The lift shaft of a lab jack is pushed against a thrust bearing by the load. When someone winds the empty jack down, friction in the linkage pulls the shaft the other way, by about 200 N at my estimate. Your part stops it from drawing out of its crossbar.

The shaft is 9.94 mm in diameter. A bronze bush in the crossbar has a flange 15 mm across, and your part turns with the shaft against that flange, with 0.1 mm of play. The shaft has a notch 1 mm deep and 4.2 mm wide along the axis, its middle 4.1 mm from the flange's face.

It must come off with a hex key. Nothing may stand out from it, since fingers reach in here. 50 a year.

A ring with one set screw is enough, provided the screw doesn't rely on friction. Its tip stands in the shaft's notch, so the 200 N is carried by the screw in shear, about 25 MPa on the core of an M4.

I turn the ring from 303 stainless, which needs no coating beyond passivation beside the greased bronze. The bore is 10 mm and the length 8 mm. The M4 hole is at mid-length, 4 mm from either face, so the ring can go on either way round. The notch is 0.2 mm wider than the screw, which lets the gap at the flange come out anywhere from 0 to 0.2 mm. Push the shaft against its thrust bearing and set the gap to 0.1 mm with a feeler gauge before tightening the screw. Should the screw's grip slip, the notch stops the ring at 0.2 mm.

The outside is 18 mm. That covers the 15 mm flange and gives the screw 4 mm of thread. A screw 5 mm long, standing on the notch's floor 4 mm from the axis, then ends level with the crown of the ring, but the round surface falls away by 0.2 mm at the screw's sides, and its rim stands out there. Fit one 4 mm long instead: it ends 1 mm below the crown and still holds in 3 mm of thread. Both ends have 0.3 mm chamfers, inside and out.

CAD program (build123d, mm):

```python
"""Collar."""

from build123d import *

LEAD_IN = 0.3
ROD_D = 10
COLLAR_D = 18
COLLAR_L = 8
HANGING = (Align.CENTER, Align.CENTER, Align.MAX)
CENTRE = [(0, 0)]


def top(z):
    return Plane.XY.offset(z)


def bottom(z):
    return Plane((0, 0, z), (1, 0, 0), (0, 0, -1))


def side(way, offset, z):
    """The face that looks along +y or -y; points on it are measured from height z."""
    return Plane((0, way * offset, z), (1, 0, 0), (0, way, 0))


def holes(face, points, d, depth=None):
    with Locations(face), Locations(*points):
        Hole(d / 2, depth)


def lead_in(face, points, d):
    with Locations(face), Locations(*points):
        Cone(d / 2 - LEAD_IN, d / 2 + LEAD_IN, 2 * LEAD_IN, align=HANGING, mode=Mode.SUBTRACT)


def turned(outline):
    """Revolves an outline of (diameter, z) about z."""
    with BuildSketch(Plane.XZ, mode=Mode.PRIVATE) as section:
        Polygon((0, outline[0][1]), *[(d / 2, z) for d, z in outline], (0, outline[-1][1]), align=None)
    revolve(section.sketch, Axis.Z)


def land(d, z0, z1, start=0.0, end=0.0):
    """One diameter of a turned outline, with a chamfer at either end."""
    return ([(d - 2 * start, z0)] if start else []) + [(d, z0 + start), (d, z1 - end)] + ([(d - 2 * end, z1)] if end else [])


def ring(bore, d, length, edge=0.0):
    with BuildPart() as part:
        turned(land(d, 0, length, edge, edge))
        holes(top(length), CENTRE, bore)
        if edge:
            lead_in(top(length), CENTRE, bore)
            lead_in(bottom(0), CENTRE, bore)
    return part.part


with BuildPart() as part:
    add(ring(ROD_D, COLLAR_D, COLLAR_L, LEAD_IN))
    holes(side(1, COLLAR_D / 2, COLLAR_L / 2), CENTRE, 4, COLLAR_D / 2)

result = part.part
```
